Four short struts push a vacuum valve's gate onto its seat. Each runs from an axle in the carriage frame to a pin in the gate.

With the axle as datum, the gate pin is 59.2 mm away. The strut swings between 4° and 22° from square to the gate. The axle is 12 mm and its bronze bush 14 mm outside; the gate pin is 10 mm and its bush 12 mm outside. Both bushes are 12 mm long. Frame and gate each have a slot 14.3 mm wide and 42 mm long, with bronze washers 0.91 mm thick on both sides of the strut. The floor of the gate's slot is 11 mm beyond the gate pin.

Each strut takes 8.3 kN in compression when shut, and only light pulls otherwise. It lives in high vacuum with a 150 °C bake. Plan for 200 a year.

The gate's slot settles the width. Its floor is 11 mm beyond the pin, so the round end gets a 10.5 mm radius and the strut is 21 mm wide throughout.

That leaves 4.5 mm of metal around the 12 mm eye and 3.5 mm around the 14 mm one. This is enough because the heavy load is a push, which the bushes pass straight into the shank: 8,300 / (21 × 12.3) = 32 MPa. Ordinary 304 carries that easily. The bushes see 58 MPa on the axle and 69 MPa on the gate pin.

The strut is laser cut from plate and ground to 12.3 mm, so the 12 mm bushes sit within it and 1 mm is left for a washer on each side. The eyes are drilled and reamed after cutting, since their spacing sets how far the gate is pressed.

CAD program (OpenSCAD, mm):

```openscad
// Toggle.

$fn = 96;

PIN = 12;
GATE_PIN = 10;
BUSH_WALL = 1;
LINK_T = 12.3;
EYE = PIN + 2 * BUSH_WALL;
GATE_EYE = GATE_PIN + 2 * BUSH_WALL;
TOGGLE_L = 59.2;
TOGGLE_W = 21;
length = TOGGLE_L;
width = TOGGLE_W;
far_eye = GATE_EYE;

linear_extrude(height = LINK_T, center = true)
    difference() {
        hull() {
            circle(d = width);
            translate([length, 0]) circle(d = width);
        }
        circle(d = EYE);
        translate([length, 0]) circle(d = far_eye);
    }
```
